The tip of a prosthetic thumb is curled by a rope and must be opened again by a spring, with at least 40 N mm when open and no more than 100 N mm after 70 degrees of curl. The spring sits round a pulley hub of 8.4 mm on the tip's pivot. Between the pulley's face and the tip's side wall there is 5.9 mm, and the room round the pivot is 11.9 mm across. One end enters a 1.1 mm hole in the tip, next to the side wall; the other bears on the flat inside of the lower link's back wall, 4.9 mm behind the pivot, and slides there. It works at each grasp, in the damp under a cosmetic glove, in 200 hands a year.

A torsion spring fits the ring-shaped room and needs no anchors beyond its two legs. It is coiled from 0.9 mm stainless 301 wire, which resists sweat.

Five turns and a little more, on 5.2 mm mean radius, take 5.7 mm of the 5.9 available. Wire of 1 mm with the same turns would need 6.3. The coil is 9.5 mm inside: curling winds it tighter, and it must not grip the 8.4 mm hub.

The rate is 190,000 x 0.9⁴ / (64 x 10.4 x 5.1) = 37 N mm per radian. Wound up by 68 degrees at assembly it gives 44 N mm with the tip open, and about 90 fully curled. The wire then bears 32 x 90 / (pi x 0.9³) = 1,260 MPa, and at the inside of the coil 1.07 times that, or 1,350 MPa, which is high, so its life has to be tested.

Both legs leave the coil at a tangent and stay straight: one is 6.5 mm long and ends in the tip's hole, the other runs 9 mm toward the link's wall. The program draws the spring as fitted, wound up by 83.5 degrees. Free, its coil is 17.5 degrees short of five turns, and it has to be made so.

CAD program (build123d, mm):

```python
"""Thumb tip spring, wound up as fitted, with the tip at 31.5 degrees to the lower link (16 is open). This is not its free shape. The pivot is the x axis."""

import math
from build123d import *

THUMB_CURL = 31.5
TIP_WIRE, TIP_COIL_R, TIP_TURNS, TIP_PITCH, TIP_COIL_X, TIP_LEGS, TIP_LEG_ANGLES = 0.9, 5.2, 5, -0.92, 3.5, (9, 6.5), (184.5, 150)


def polar(r, degrees):
    return r * math.cos(math.radians(degrees)), r * math.sin(math.radians(degrees))


def spun(point, degrees):
    c, s = polar(1, degrees)
    return point[0] * c - point[1] * s, point[0] * s + point[1] * c


def tip_leg(along):
    """A point of the spring's leg that ends in the tip's hole."""
    return TIP_COIL_X, *spun((TIP_COIL_R, -along), TIP_LEG_ANGLES[1])


def coil_point(r, angle, x):
    return Vector(x, *polar(r, angle))


def wire_along(edges, d):
    path = Wire(edges)
    return Solid.sweep(Face(Wire.make_circle(d / 2, Plane(path @ 0, z_dir=path % 0))), path, transition=Transition.TRANSFORMED)


def coil(r, start, turns, x0, pitch):
    """A helix about x; negative turns run clockwise."""
    count = round(abs(turns) * 12)
    points = [coil_point(r, start + 360 * turns * k / count, x0 + pitch * abs(turns) * k / count) for k in range(count + 1)]
    tangents = [Vector(0, *polar(2 * math.pi * r * turns / count, start + 360 * t + 90)) for t in (0, turns)]
    return Edge.make_spline(points, tangents, parameters=list(range(count + 1)), scale=False)


def tip_wrap(curl):
    """The degrees of the tip spring's coil."""
    return 360 * TIP_TURNS + TIP_LEG_ANGLES[0] + curl - TIP_LEG_ANGLES[1]


def tip_spring_end(curl):
    return Vector(TIP_COIL_X + TIP_PITCH * tip_wrap(curl) / 360, *spun((TIP_COIL_R, TIP_LEGS[0]), TIP_LEG_ANGLES[0] + curl))


curl = THUMB_CURL

turns = coil(TIP_COIL_R, TIP_LEG_ANGLES[1], tip_wrap(curl) / 360, TIP_COIL_X, TIP_PITCH)
with BuildPart() as spring:
    add(wire_along([Edge.make_line(tip_leg(TIP_LEGS[1]), turns @ 0), turns, Edge.make_line(turns @ 1, tip_spring_end(curl))], TIP_WIRE))

result = spring.part
```
